Shell round the front half of a 3.15 kg floor robot; it slides back 4 mm on a hit at 0.26 m/s. Datum: body centre and floor, front -y.

- Deck at height 84, with slots 5.8 mm wide for guide pegs at x ±70, y -126. Collars under the slots end at height 78; a 2.2 mm screw and an 8 mm washer under each peg keep the bumper from lifting. Behind each slot the deck has an opening for a flag, 3.6 mm wide from y -114.6 to -102.7, and a trough for a spring, 5.6 mm wide with its floor at 81.6.
- Return springs, 5 mm across, push at x ±70, y -98, height 84.
- Light barriers: beams at x ±70, y -106, in forks 4 mm wide with floors at 69.5. They should trip in the first 2 mm.
- Body behind: radius 163.5 about y 8.

Angles are from dead ahead, about y 2:

- Closing strip below, at height 27.6: 2.2 mm screws on radius 166.5 at ±21.6, ±38, ±51 and ±79°.
- Infrared film, 0.8 thick, heights 52 to 66, to ±76°.
- Behind it at height 59: receivers at 0 and ±17°; a wall sensor 69° to the right, eyes 8.8 apart.
- Charging rivets, 4 mm, at ±7°, height 38.

50,000 a year.

A thin shell that takes knocks and carries this many details is a case for moulded ABS.

The wall is 2 mm thick on a radius of 172 mm. A flange on top slides 0.3 mm above the deck. From it two arms, 14 mm wide, reach back to y -98. Each carries a peg for its slot, a lug for its spring and a flag 1.8 mm thick. The flag's edge stands 1.4 mm ahead of the beam, so a hit registers early in the stroke.

Eight posts, 10 mm high, take the strip's screws. Posts that ran up to the flange would need no moving parts in the mould's core, but they would be 57 mm long, nearly solid and up to 5.5 mm thick, on ribs of 3.6 to 4.6 mm against a wall of 2 mm, and eight upright sink marks would show on the outer face. So each short post is tied to the wall by two ribs at most 1.2 mm thick, 0.6 of the wall, and its hole is 8.5 mm deep, which leaves about 1.5 mm of plastic round and above it. The ribs splay by 30° to either side: the mould's steel between post and wall is only 1 mm thick in the middle, but 6 mm wide at the wall. Eight lifters form the room above the posts, and move 7 mm inward to clear them as the bumper is ejected. The film lies in a shallow recess that leaves 1.2 mm of wall; a slide at the front of the mould forms it. Ribs inside shade each receiver and each eye of the wall sensor, and serve as mounting edges.

The holes for eyes and rivets point in different directions, which one slide can't form, so they are drilled in a jig. The ends lean 3.2°, where the mould halves shut on each other.

The model, in FreeCAD:

```python
"""Bumper."""

import FreeCAD as App
import Part
from FreeCAD import Vector
from math import cos, radians, sin, tan

WALL = 2
DRAFT = 0.6
PIN_DRAFT = 0.8
SEAM = 0.3
BIG, SMALL = 2.9, 2.2  # tapping screws
PILOT = {BIG: 2.3, SMALL: 1.75}
SHUT_OFF = 3.2  # lean of an edge along which the two halves of a mould shut on each other
DECK_Z = 87
DECK_ROUND = 6
BUMPER_SPRING = (0.4, 5, 12, 25, 18)
RIVET_HOLE = 4.2
BUMPER_Y = 2
BUMPER_R = 172
BUMPER_END = -8
BUMPER_Z = 86.3
STRIP_Z = (24.6, 27.6)
STRIP_SCREW_R = 166.5
STRIP_ANGLES = (21.6, 38, 51, 79)
POST_L, TIE_T, TIE_SPLAY = 10, 1.2, 30  # the posts for the strip's screws, and the two ribs that tie each to the wall
BAND_ANGLE = 76
BUMPER_ARM_X = 70
BUMPER_TIP = -98
GUIDE_Y = -126
GUIDE_Z = 78
FLAG_Y = (-114, -107.3)
BARRIER_Z = 67
WINDOW_Z = (52, 66)
WINDOW_R = 170.9
DOCK_ANGLE = 7
DOCK_Z = 38
RECEIVERS, RECEIVER_R, RECEIVER_HOLE, WALL_ANGLE, WALL_SENSOR_R, EYE_HOLE = (-17, 0, 17), 165.7, 3.5, -69, 163.8, 4.2
EYE_X = 4.4


def polar(r, angle, about=(0, 0)):
    return about[0] + r * cos(radians(angle)), about[1] + r * sin(radians(angle))


def drafted(x0, x1, y0, y1, z0, z1, draft=DRAFT):
    """A block that narrows from z0 toward z1."""
    inset = abs(z1 - z0) * tan(radians(draft))
    low, high = (0, inset) if z1 > z0 else (inset, 0)
    # a wedge tapers along y, so it is made lying down and then stood up
    block = Part.makeWedge(x0 + low, min(z0, z1), -y1 + low, -y1 + high, x0 + high,
                           x1 - low, max(z0, z1), -y0 - low, -y0 - high, x1 - high)
    return block.rotated(Vector(0, 0, 0), Vector(1, 0, 0), 90)


def pin(r, x, y, z0, z1, draft=DRAFT):
    """A round pin that narrows from z0 toward z1."""
    end = r - abs(z1 - z0) * tan(radians(draft))
    low, high = (r, end) if z1 > z0 else (end, r)
    return Part.makeCone(low, high, abs(z1 - z0), Vector(x, y, min(z0, z1)))


def cored(d, x, y, mouth, end):
    """A hole from a drafted core pin, true to size halfway down."""
    return pin((d + abs(end - mouth) * tan(radians(PIN_DRAFT))) / 2, x, y, mouth, end, PIN_DRAFT)


def dome(r, low, top, round_r):
    """A drafted drum with a rounded top edge."""
    drum = pin(r, 0, BUMPER_Y, low, top)
    return drum.makeFillet(round_r, [e for e in drum.Edges if e.CenterOfMass.z > top - 0.01])


def bumper_drum(depth):
    return dome(BUMPER_R - depth, STRIP_Z[1] - 1, BUMPER_Z - depth, DECK_ROUND - depth)


def ahead(angle):
    """The bumper's plan, turned toward the left by this angle: -y is outward."""
    return App.Placement(Vector(0, BUMPER_Y, 0), App.Rotation(Vector(0, 0, 1), angle))


def outward(angle, x, r, z, lean=0):
    """A place on the bumper's wall, with z outward."""
    return ahead(angle) * App.Placement(Vector(x, -r, z), App.Rotation(Vector(1, 0, 0), 90 - lean))


TROUGH_Z = DECK_Z - BUMPER_SPRING[1] - 0.4
DOCK_R = BUMPER_R - (DOCK_Z - STRIP_Z[1] + 1) * tan(radians(DRAFT))
DOCKS = [outward(s * DOCK_ANGLE, 0, DOCK_R, DOCK_Z, DRAFT) for s in (1, -1)]

EYE_Z, RIB_DRAFT = sum(WINDOW_Z) / 2, 0.52
RECEIVER_EYES = [outward(a, 0, WINDOW_R, EYE_Z) for a in RECEIVERS]
WALL_EYES = [outward(WALL_ANGLE, x, WINDOW_R, EYE_Z) for x in (EYE_X, -EYE_X)]


def bumper_opening():
    """The window's recess, as the front slide forms it."""
    end = BUMPER_Y - WINDOW_R * cos(radians(BAND_ANGLE)) + 0.5
    height = WINDOW_Z[1] - WINDOW_Z[0]
    block = Part.makeBox(350, end + 175, height, Vector(-175, -175, WINDOW_Z[0]))
    return block.cut(Part.makeCylinder(WINDOW_R, height, Vector(0, BUMPER_Y, WINDOW_Z[0])))


def baffles(angle, r, xs):
    """Ribs inside the bumper that shade a sensor's eyes; it is glued to their edges."""
    top = BUMPER_Z - WALL + 0.5
    edge = r - (top - EYE_Z) * tan(radians(RIB_DRAFT))
    drum = bumper_drum(1.1)
    ribs = [drafted(x - 0.85, x + 0.85, -BUMPER_R, -edge, top, WINDOW_Z[0] + 1, RIB_DRAFT) for x in xs]
    return [rib.transformed(ahead(angle).toMatrix()).common(drum) for rib in ribs]


under, post_top = BUMPER_Z - WALL, STRIP_Z[1] + POST_L

bumper = bumper_drum(0).cut(bumper_drum(WALL))
bumper = bumper.cut(Part.makeCylinder(155, WALL + 2, Vector(0, BUMPER_Y, under - 1)))

posts, pilots = [], []
for b in STRIP_ANGLES:
    for a in (b - 90, 270 - b):
        x, y = polar(STRIP_SCREW_R, a, (0, BUMPER_Y))
        for s in (1, -1):
            tie = drafted(0, 5.8, s * 1.5 - TIE_T / 2, s * 1.5 + TIE_T / 2, post_top, STRIP_Z[1], 0.52)
            place = App.Placement(Vector(x, y, 0), App.Rotation(Vector(0, 0, 1), a + s * TIE_SPLAY))
            posts.append(tie.transformed(place.toMatrix()))
        posts.append(pin(4.7 / 2, x, y, post_top, STRIP_Z[1], 0.52))  # lifters form the room above
        pilots.append(cored(PILOT[SMALL], x, y, STRIP_Z[1], post_top - 1.5))
bumper = bumper.fuse(posts).removeSplitter()

# all that lies ahead of the bumper's ends, which lean
bumper = bumper.common(drafted(-190, 190, -190, BUMPER_END, STRIP_Z[1], BUMPER_Z + 1, SHUT_OFF))

pads = []
for x in (BUMPER_ARM_X, -BUMPER_ARM_X):
    arm = Part.makeBox(14, BUMPER_TIP + 143, WALL, Vector(x - 7, -143, under))  # guide arms
    pads.append(arm.makeFillet(2, [e for e in arm.Edges if e.BoundBox.ZLength > 1]))
    pads.append(pin(5.5 / 2, x, GUIDE_Y, under + 1, GUIDE_Z - SEAM))
    pilots.append(Part.makeCylinder(PILOT[SMALL] / 2, under + 0.5 - (GUIDE_Z - 1), Vector(x, GUIDE_Y, GUIDE_Z - 1)))
    pads.append(drafted(x - 0.9, x + 0.9, FLAG_Y[0], FLAG_Y[1], under + 1, BARRIER_Z + 3.5))
    pads.append(Part.makeBox(3.4, 1.6, under - (TROUGH_Z + SEAM), Vector(x - 1.7, BUMPER_TIP - 1.6, TROUGH_Z + SEAM)))
for a in RECEIVERS:
    pads += baffles(a, RECEIVER_R, (-2.5, 2.5))
pads += baffles(WALL_ANGLE, WALL_SENSOR_R, (-11.2, 0, 11.2))
bumper = bumper.fuse(pads).removeSplitter()

bumper = bumper.cut(pilots)
bumper = bumper.cut(bumper_opening())

# for the charging contacts and the sensors' eyes
holes = []
for frames, d in ((DOCKS, RIVET_HOLE), (RECEIVER_EYES, RECEIVER_HOLE), (WALL_EYES, EYE_HOLE)):
    for frame in frames:
        hole = Part.makeCylinder(d / 2, 2 * WALL, Vector(0, 0, 1 - 2 * WALL))
        holes.append(hole.transformed(frame.toMatrix()))
bumper = bumper.cut(holes)

result = bumper.removeSplitter()
Part.show(result)
```
